The block holds the two pistons that drive a gripper's jaws in opposite directions. Datum: gripper's middle, z from its top.

- Pistons: 60 mm, axes at y ±36, z −41; front rod leaves toward +x, rear toward −x. Up to 8 bar.
- Plugs and glands: 62 mm flanges 100 to 103.5 mm from the middle, each behind a DIN 472 ring 62 × 2; inner ends at 88 mm.
- Both rod sides fill together, as do both blind sides.
- Housing shoulders above at z −16: M6 at x 0/±62, y ±68.5; 6 mm dowels at (96, 68.5), (−96, −68.5).
- Posts below: M6 at (±66, 0), z −76. A pinion axle reaches z −72 at the middle, its 26 mm thrust washer z −75.7.
- Air manifold at y 74: ports x ±88, z −31; M4 at x ±50/±73, z −22.
- A T-slot sensor follows the rear piston from behind.
- 200 a year.

Two parallel bores, two air galleries, lugs and sensor slot all run the same way, so the block is a 220 mm length of 6063 extrusion. The bores are honed and hard anodised for the seals.

Barrels of 35 mm radius leave 5 mm of wall. The thinnest place under pressure is 1.95 mm, beside a block screw's pilot hole: 0.8 MPa × 30 / 1.95 = 12.3 MPa.

The manifold's ports open into the rear bore. Slanting 4.5 mm holes, drilled through the open bore mouths, lead to two 5 mm galleries between the bores: one links the rod sides, the other the blind sides. The ports open in undercuts with 30° ramps, so no seal meets a sharp edge.

One dowel sits in a reamed hole, the other in a slot pointing at it, which absorbs spacing errors over 236 mm. A 5.5 mm deep pocket in the keel clears the pinion axle and its washer.

The model, in CadQuery:

```python
"""Cylinder block."""

from math import atan2, copysign, cos, degrees, pi, radians, sin, tan
import cadquery as cq

PITCH = {2.5: 0.45, 3: 0.5, 4: 0.7, 5: 0.8, 6: 1, 8: 1.25, 10: 1.5}
LEAD_IN = 0.3
REAM_STOCK = 0.2
REAM_RUN_OUT = 1
DOWEL_FLOAT, DOWEL_PLAY = 0.5, 0.04  # a dowel's room in a slot: each way along it, and in all across it


def both(size):
    return (-size, size)


def mirrored(half):
    return [*half, *((-p[0], *p[1:]) for p in reversed(half))]


TRACK_Y = 36
SHOULDER_Z = -16
SPACER_X = 66
BORE_D = 60
AXIS_Z = -41
BLOCK_X = 110
BARREL_R = 35
BARREL_FLANK = 40
LUG_Y, VALLEY_Z, KEEL_Y, KEEL_Z, FLAT_Z = 74, -17, 8, AXIS_Z - BARREL_R, -67
BLOCK_SCREW_Y, BLOCK_PIN_X = 68.5, 96
BLOCK_SCREWS = [(x, y) for x in (-62, 0, 62) for y in both(BLOCK_SCREW_Y)]
BLOCK_PINS = [(BLOCK_PIN_X, BLOCK_SCREW_Y), (-BLOCK_PIN_X, -BLOCK_SCREW_Y)]
PIN_D, PIN_DEPTH = 6, 7
MOUTH_D, RING_GROOVE_D, RING_GROOVE_W, RING_EDGE, RING_T = 62, 65, 2.15, 4.5, 2  # DIN 472, 62 x 2
GLAND_FLANGE = 3.5
RING_PLAY = 0.25  # under each flange, so that the ring snaps in over it; the air holds gland and plug against their rings
MOUTH_L = RING_EDGE + RING_T + GLAND_FLANGE + RING_PLAY
AIR_D, CLOSE_GALLERY, OPEN_GALLERY = 5, (0, -25), (0, -56)  # y and z of each gallery
STOPPER_D, STOPPER_PITCH, STOPPER_L = 8, 1, 8  # DIN 906, M8 x 1 taper
PORT_X, PORT_Z, PORT_D, TRANSFER_SLANT = 88, -31, 6, 30
UNDERCUT_W, SEAL_RAMP = 7, 30  # the ports open in an undercut with ramps, where no seal touches their edges
RAMP_L = (MOUTH_D - BORE_D) / 2 / tan(radians(SEAL_RAMP))
T_SLOT_Z, T_SLOT_MOUTH, T_SLOT_W, T_SLOT_LIP, T_SLOT_DEPTH = -57, 5, 6.5, 1.5, 6  # T-slot for cylinder sensors
MANIFOLD_ROW = 9
MANIFOLD_SCREW_XS = (-73, -50, 50, 73)
THRUST_D = 26


def block_section():
    """The outside of the cylinders' extrusion: two barrels with lugs and a keel, and at the rear a flat with the T-slot."""
    crown, slope = AXIS_Z + BARREL_R / cos(radians(BARREL_FLANK)), tan(radians(BARREL_FLANK))
    chine = BARREL_R * tan(pi / 8)
    top = [(TRACK_Y - (crown - VALLEY_Z) / slope, VALLEY_Z, 1), (TRACK_Y, crown, BARREL_R),
           (TRACK_Y + (crown - SHOULDER_Z) / slope, SHOULDER_Z, 1), (LUG_Y, SHOULDER_Z)]
    keel = [(TRACK_Y - chine, KEEL_Z, 30), (KEEL_Y, KEEL_Z + TRACK_Y - chine - KEEL_Y, 2), (KEEL_Y, KEEL_Z, 1)]
    slot = mirrored([(T_SLOT_MOUTH / 2, 0), (T_SLOT_MOUTH / 2, T_SLOT_LIP), (T_SLOT_W / 2, T_SLOT_LIP), (T_SLOT_W / 2, T_SLOT_DEPTH)])
    rear = [*((LUG_Y - depth, T_SLOT_Z + z) for z, depth in slot), (LUG_Y, FLAT_Z, 1),
            (TRACK_Y + chine + FLAT_Z - KEEL_Z, FLAT_Z, 3), (TRACK_Y + chine, KEEL_Z, 25)]
    front = [(LUG_Y, -34, 2), (TRACK_Y + BARREL_R, -37, 2), (TRACK_Y + BARREL_R, KEEL_Z, BARREL_R)]
    return [*top, *rear, *keel, *((-y, *rest) for y, *rest in reversed(top + front + keel))]


def transfer(end, bore_y, gallery):
    """A passage from one end of a bore to a gallery, drilled aslant through the bore's open mouth."""
    across = cq.Vector(0, gallery[0] - bore_y, gallery[1] - AXIS_Z)
    way = across.normalized() * cos(radians(TRANSFER_SLANT)) - cq.Vector(end * sin(radians(TRANSFER_SLANT)), 0, 0)
    wall = cq.Vector(end * PORT_X, bore_y, AXIS_Z) + across.normalized() * (MOUTH_D / 2)
    depth = (across.Length - MOUTH_D / 2) / cos(radians(TRANSFER_SLANT)) + 2
    return cq.Solid.makeCylinder((AIR_D - 0.5) / 2, depth, wall - way * 2, way)


def outline(corners):
    """A sketch through corners (x, y), each rounded by its third number."""
    points = [c[:2] for c in corners]
    sketch = cq.Sketch().polygon([*points, points[0]])
    for x, y, *radius in corners:
        if radius:
            sketch = sketch.vertices(cq.selectors.NearestToPointSelector((x, y, 0))).fillet(radius[0]).reset()
    return sketch


def tap(d, depth, pitch=None):
    """A plain blind thread with its pilot hole under it, as diameters and depths."""
    pitch = pitch or PITCH[d]
    return (d, depth), (d - pitch, depth + copysign(2.5 * pitch, depth))


def drill(body, face, spots, *steps):
    """Cuts like holes from a workplane, each step a diameter and a depth along the normal."""
    for d, depth in steps:
        body = body.cut(face.pushPoints(spots).circle(d / 2).extrude(depth))
    return body


block = (
    cq.Workplane("YZ")
    .workplane(offset=-BLOCK_X)
    .placeSketch(outline(block_section()))
    .extrude(2 * BLOCK_X)
)

# bores, from each mouth inwards: lead-in, ring groove, lead-in for the seals, undercut
BORE = mirrored([
    (BLOCK_X, 0),
    (BLOCK_X, MOUTH_D / 2 + LEAD_IN),
    (BLOCK_X - LEAD_IN, MOUTH_D / 2),
    (BLOCK_X - RING_EDGE, MOUTH_D / 2),
    (BLOCK_X - RING_EDGE, RING_GROOVE_D / 2),
    (BLOCK_X - RING_EDGE - RING_GROOVE_W, RING_GROOVE_D / 2),
    (BLOCK_X - RING_EDGE - RING_GROOVE_W, MOUTH_D / 2),
    (BLOCK_X - MOUTH_L, MOUTH_D / 2),
    (BLOCK_X - MOUTH_L, BORE_D / 2 + 0.5),
    (BLOCK_X - MOUTH_L - RAMP_L / 2, BORE_D / 2),
    (PORT_X + UNDERCUT_W / 2 + RAMP_L, BORE_D / 2),
    (PORT_X + UNDERCUT_W / 2, MOUTH_D / 2),
    (PORT_X - UNDERCUT_W / 2, MOUTH_D / 2),
    (PORT_X - UNDERCUT_W / 2 - RAMP_L, BORE_D / 2),
])
for y in both(TRACK_Y):
    block = block.cut(
        cq.Workplane("XY", origin=(0, y, AXIS_Z)).polyline(BORE).close().revolve(360, (0, 0, 0), (1, 0, 0))
    )

# top: screws, and seats for two dowels
# a reamed hole places the piece on the first, and a slot that points at that hole clocks it on the second
top = cq.Workplane("XY", origin=(0, 0, SHOULDER_Z))
block = drill(block, top, BLOCK_SCREWS, *tap(6, -11.5))
block = drill(block, top, BLOCK_PINS[:1], (PIN_D, -PIN_DEPTH), (PIN_D - REAM_STOCK, -PIN_DEPTH - REAM_RUN_OUT))
slot_w = PIN_D + DOWEL_PLAY
block = block.cut(
    top.pushPoints(BLOCK_PINS[1:])
    .slot2D(2 * DOWEL_FLOAT + slot_w, slot_w, degrees(atan2(BLOCK_SCREW_Y, BLOCK_PIN_X)))
    .extrude(-PIN_DEPTH)
)
for x, y in BLOCK_PINS:
    mouth = cq.selectors.BoxSelector((x - 5, y - 5, SHOULDER_Z - 0.1), (x + 5, y + 5, SHOULDER_Z + 0.1))
    block = block.edges(mouth).chamfer(LEAD_IN)

# bottom
bottom = cq.Workplane("XY", origin=(0, 0, KEEL_Z))
block = drill(block, bottom, [(x, 0) for x in both(SPACER_X)], *tap(6, 11))
block = drill(block, bottom, [(0, 0)], (THRUST_D + 4, 5.5))

# rear
rear = cq.Workplane("XZ", origin=(0, LUG_Y, 0))
block = drill(block, rear, [(x, PORT_Z + MANIFOLD_ROW) for x in MANIFOLD_SCREW_XS], *tap(4, 8.6))
block = drill(block, rear, [(x, PORT_Z) for x in both(PORT_X)], (PORT_D, 11))

# galleries, with a stopper at each end, and the passages to them
GALLERIES = [CLOSE_GALLERY, OPEN_GALLERY]
block = drill(block, cq.Workplane("YZ", origin=(-BLOCK_X, 0, 0)), GALLERIES, (AIR_D, 2 * BLOCK_X))
for end in (1, -1):
    face = cq.Workplane("YZ", origin=(end * BLOCK_X, 0, 0))
    block = drill(block, face, GALLERIES, *tap(STOPPER_D, -end * (STOPPER_L + 1.5), STOPPER_PITCH))
    for y in both(TRACK_Y):
        block = block.cut(cq.Workplane(obj=transfer(end, y, CLOSE_GALLERY if end * y < 0 else OPEN_GALLERY)))

result = block
```
